Three inductive switches on the lift's beam tell the palletizer where its travelling table is. The table needs a target that passes in front of them.

The target sits on the back of the table's steel wall, which runs parallel to the beam's face, 62.5 mm away. The switches stand 10 mm off the beam, are 40 mm long in the direction of travel and 16 high, and sense mild steel up to 4 mm from their faces. Taking their centre line as datum, a rail pad lies 15 mm below and a buffer block 12 mm above.

Top speed is 418 mm/s. The target must never touch a switch, and must not shift in service. One per machine, 20 a year.

The switch needs mild steel close to its face, and the wall is steel, so the target can be a plain block welded on. I saw it from 50 x 10 flat bar of S235, 50 mm long.

It stands 50 mm off the wall. That leaves 62.5 - 50 - 10 = 2.5 mm to the switch: inside the 4 mm range. But that is the rated range, and only 81% of it is assured, 3.24 mm. So about 0.7 mm is in hand for errors of build and for the target's small height, which shortens the range a little. That is tight: measure the gap at each switch at assembly, and shim out any switch whose gap is over 2.5 mm.

Along the travel it is 50 mm, so it covers the 40 mm switch with 5 mm over at each end. At 418 mm/s its own length takes 120 ms to pass.

Its 10 mm height, centred on the switch, leaves 10 mm to the rail pad and 7 mm to the buffer block. A welded block cannot come loose, but it has no adjustment either.

The part in CadQuery (millimetres):

```python
"""Table flag. x runs from the beam to the wall and y along the travel; z = 0 is the underside, 5 mm below the switches' centre line."""

import cadquery as cq

STANDING = (True, True, False)
RUNNER_45 = dict(height=70, gap=9.5, width=86, length=171.2, steel=128.8, along=80, across=60)
RUNNER_30 = dict(height=45, gap=6, width=60, length=120.4, steel=93, along=60, across=40)
SPINE_Z = 100
SPINE_H = 120
SPINE_TOP = SPINE_Z + SPINE_H
SEAT_X = (-820, -480)
SEAT_BAR = (60, 700, 20)
FOOT_Z = SPINE_TOP + SEAT_BAR[2]
FOOT_T = 12
COLUMN_Z, COLUMN_TOP = FOOT_Z + FOOT_T, 2130
COLUMN_H = COLUMN_TOP - COLUMN_Z
POST = (80, 60, COLUMN_H)
POST_X = SEAT_X[1]
LIFT_PAD = (19.5, 50, 1872)
LIFT_SEAT = POST_X + POST[0] / 2 + LIFT_PAD[0]
SWITCH_GAP = 2.5
SEAT_DEPTH = 1
CARRIAGE_SEAT = LIFT_SEAT + RUNNER_45["height"]
CARRIAGE_T = 20
BEAM_BACK = CARRIAGE_SEAT - SEAT_DEPTH + CARRIAGE_T
BEAM = (100, 2960, 200)
BEAM_FACE = BEAM_BACK + BEAM[0]
TABLE_PAD = (18.5, 2950, 40)
TABLE_SEAT = BEAM_FACE + TABLE_PAD[0]
BEAM_SWITCH = (40, 16, 10)
WALL_BACK = TABLE_SEAT + RUNNER_30["height"] - SEAT_DEPTH
TABLE_FLAG = (WALL_BACK - BEAM_FACE - BEAM_SWITCH[2] - SWITCH_GAP, 50, 10)


def make_table_flag():
    return cq.Workplane("XY").box(*TABLE_FLAG, centered=STANDING)


result = make_table_flag()
```
